The dust fan of a street sweeper blows its cleaned air sideways, then down through the floor. This part is the level run from the fan casing to the turn.

- Flow 360 m³/h; the fan makes 1,390 Pa in all, and most of that is needed at the filter.
- Fan casing: 70 mm deep along the machine. The duct starts at its outer side wall, 114.5 mm from the fan's axis, with its top flush with the casing's top.
- The casing is open at the rear. The filter box's flat wall, to which the fan is screwed, closes it and also lies against the duct's rear side.
- At the turn, a flat steel plate leans 30° from square, its upper edge further out. It meets the duct's centreline 232 mm from the casing wall and has an opening 67 wide and 74 along the slope.
- Joints must be airtight and bear the fan's vibration.
- 200 a year.

Air speed sets the section. Standard square tube of 70 × 70 × 1.5 mm fits the casing's depth and leaves 67 × 67 mm inside. There 0.1 m³/s runs at 22 m/s, which holds about 300 Pa of dynamic pressure. A duct only 50 mm high would double that and take it from the filter.

Tube in S235 comes closed and straight, so two saw cuts make the part: one square for the casing, one mitred at 30° for the plate. Folding it from sheet would add a long seam to weld and seal.

On its centreline the duct is 232 mm long. The mitre makes its top about 20 mm longer and its underside as much shorter, so the whole edge meets the leaning plate. There it is welded all round. At the casing only three sides can be welded: the rear one meets no casing, just the filter box's wall, from which the fan must come off. The welds are ground flush on that side. When the fan is screwed on, a bead of silicone sealant round the casing's open rim and across the duct's rear side, at its casing end, makes the joint airtight. The welds leave nothing to shake loose. It is powder coated together with the fan casing.

The part in CadQuery (millimetres):

```python
"""Exhaust duct. The origin lies on its centreline at the mitred end; z runs to the fan casing, y points down and x to the machine's rear."""

import math
import cadquery as cq

VOLUTE = (113, 122, 133, 148)
SCROLL_W = 70
SCROLL_T = 1.5
DUCT = (SCROLL_W, 70, 1.5)
PIPE_AT = (-90, -348)
PIPE_MITRE = 60


def box_tube(section, length):
    """A length of hollow section along z, about its middle."""
    width, height, wall = section
    bore = (
        cq.Workplane("XY")
        .box(width - 2 * wall, height - 2 * wall, length)
        .edges("|Z")
        .fillet(wall / 2)
    )
    return cq.Workplane("XY").box(width, height, length).edges("|Z").fillet(1.5 * wall).cut(bore)


DUCT_END_Y = PIPE_AT[1] + SCROLL_T / math.sin(math.radians(PIPE_MITRE))
DUCT_RUN = -DUCT_END_Y - VOLUTE[0] - SCROLL_T
section = DUCT
length = DUCT_RUN
mitre = 90 - PIPE_MITRE

tube = box_tube(section, 2 * length)
waste = (
    cq.Workplane("XY")
    .transformed(rotate=(mitre, 0, 0))
    .rect(2 * length, 2 * length)
    .extrude(-2 * length)
)

result = tube.cut(waste)
```
